An overhead crossbar turns on its own axis above and behind a seated user's head. This part reaches from it to the left hand's grip.

Datum: the crossbar's middle. x runs to the user's left, y aft, z up, in millimetres, at mid stroke.

- The bar lies along x and is 55 outside with a 4 wall. The arm starts on its axis at x = 118 and is welded in; the bar is drilled to suit.
- The arm ends at a round boss, 40 across, centred at (244, -415, -85). The boss gets a socket to suit, with its floor 11 from the boss's centre.
- Head room: more than 60 forward of the bar, stay at least 150 from the middle.
- Shoulder room: from 60 to 150 forward, stay above the bar's axis.
- The hand pulls with 200 N at (464, -397, -122), in the direction of swing.
- 120 a year.

A straight tube from bar to boss would sink below the bar's axis at once and take the shoulder room. So the arm first climbs up and outward to a corner at (180, -46, 81), and then runs forward and down past the head.

Turning the hand's force about the root gives 83 N m along the bar's axis and 69 N m across it, about 108 N m together. Tube of 32 × 2.5 mm has a section modulus of 1,590 mm³, so the stress is about 68 MPa. S355 yields at about five times that, which leaves ample margin for rough use. The weld at the bar takes the pull at every stroke, though, and a stronger steel doesn't help it against fatigue. So an arm welded into its bar must first stand 200 N, put on and taken off, for as many strokes as the machine is to last.

One continuous tube needs no joint between its ends. It has two bends in different planes: about 78° at the top and 4° further on, at (207, -190, 23). Both use one 55 mm radius, so the bender needs only one die. The tube ends square, on the floor of the boss's socket.

The part in CadQuery (millimetres):

```python
"""Left arm."""

import cadquery as cq

LEFT = 1
ARM_D, ARM_WALL, ARM_BEND = 32, 2.5, 55
ARM_CORNERS = ((118, 0, 0), (180, -46, 81), (207, -190, 23), (244, -415, -85))  # the last is the boss
BOSS_D = 40
BOSS_SOCKET = 9


def arm_path(side):
    """The corners of an overhead arm's middle line; it ends in the boss's socket."""
    *corners, boss = [cq.Vector(side * x, y, z) for x, y, z in ARM_CORNERS]
    return [*corners, boss + (corners[-1] - boss).normalized() * (BOSS_D / 2 - BOSS_SOCKET)]


corners = arm_path(LEFT)
radius = ARM_BEND
diameter = ARM_D
wall = ARM_WALL

path = cq.Wire.makePolygon(corners).fillet(radius)

tube = (
    cq.Workplane(cq.Plane(origin=corners[0], normal=corners[1] - corners[0]))
    .circle(diameter / 2)
    .circle(diameter / 2 - wall)
    .sweep(path)
)

result = tube
```
